Tissue cassettes of 40 x 28 x 6 mm travel through reagents in a round basket. Design its side wall. It must let liquid in and out quickly and hook onto a crossbar. 600 a year.

Heights are from the basket's foot.

- Crossbar: 112 mm long overall, ends 7 mm wide and 3.42 mm thick, top face at 133 mm when the basket hangs. Shoulders on the bar reach 52.9 mm from the axis.
- The user hooks it on with a small turn. It must not unhook if it is only twisted.
- A rubber collar on the lid, 52 to 56 mm in radius, stands at 140.3 mm and steadies itself on the rim. The lid is sprung, and the basket can push it up by as much as 15 mm.
- A flat floor is welded in 2 mm above the foot.
- Vessels are 58.6 mm in radius at their narrowest.
- Load: 1 kg. Formalin, ethanol, xylene, wax at 65 °C.

Open area and light weight matter more than strength here. The wall is 0.91 mm 5052, cut flat by laser with all its slots, rolled and seam-welded, and anodised only once the floor is welded in.

Its diameter of 108 mm clears the vessel by 4.6 mm and puts the rim under the middle of the collar. A height of 140 mm leaves the collar 0.3 mm.

Two rows of 28 upright slots, 5 x 50 mm, open about 29% of the wall. A 6 mm cassette cannot slip through them. The strip between slots is 5.4 mm wide. One part of the wall is left plain for the weld.

Two L-shaped slots take the crossbar. Each opens at the rim, runs 26° round at 3.9 mm height, and ends in a seat 2 mm higher. The basket drops onto the bar there and must be lifted 2 mm before it turns, so twisting alone does not free it.

The model, in CadQuery:

```python
"""Basket wall."""

import cadquery as cq

BASKET_D = 108
BASKET_H = 140
BASKET_T = 0.91
BASKET_SLOTS, BASKET_SLOT_STEP, BASKET_SLOT, BASKET_ROWS = 28, 11, (5, 50), (33, 87)
HOOK_Z, HOOK_SLOT, HOOK_ENTRY, HOOK_TURN, HOOK_END = 133, 3.9, 14, 26, 4
HOOK_SEAT = 2  # the basket must be lifted so far before it turns

BASKET_SLOT_ANGLES = [180 + (k - (BASKET_SLOTS - 1) / 2) * BASKET_SLOT_STEP for k in range(BASKET_SLOTS)]  # the seam lies in the plain strip at 0
HOOK_ANGLES, HOOK_FLOOR = (90, 270), HOOK_Z - HOOK_SEAT - HOOK_SLOT

r = BASKET_D / 2
reach = (r - 3, r + 1)

part = cq.Workplane("XY").circle(r).circle(r - BASKET_T).extrude(BASKET_H)

slots = (
    cq.Workplane("YZ", origin=(reach[0], 0, 0))
    .pushPoints([(0, z) for z in BASKET_ROWS])
    .slot2D(BASKET_SLOT[1], BASKET_SLOT[0], 90)
    .extrude(reach[1] - reach[0])
)
for a in BASKET_SLOT_ANGLES:
    part = part.cut(slots.rotate((0, 0, 0), (0, 0, 1), a))

for a in HOOK_ANGLES:  # bayonet slots: seat, way and entry
    for start, arc, top in (
        (a - HOOK_END, 2 * HOOK_END, HOOK_Z),
        (a, HOOK_TURN, HOOK_Z - HOOK_SEAT),
        (a + HOOK_TURN - HOOK_ENTRY / 2, HOOK_ENTRY, BASKET_H),
    ):
        cutter = (
            cq.Workplane("XZ")
            .polyline([(reach[0], HOOK_FLOOR), (reach[1], HOOK_FLOOR), (reach[1], top), (reach[0], top)])
            .close()
            .revolve(arc, (0, 0, 0), (0, 1, 0))
        )
        part = part.cut(cutter.rotate((0, 0, 0), (0, 0, 1), start))

result = part
```
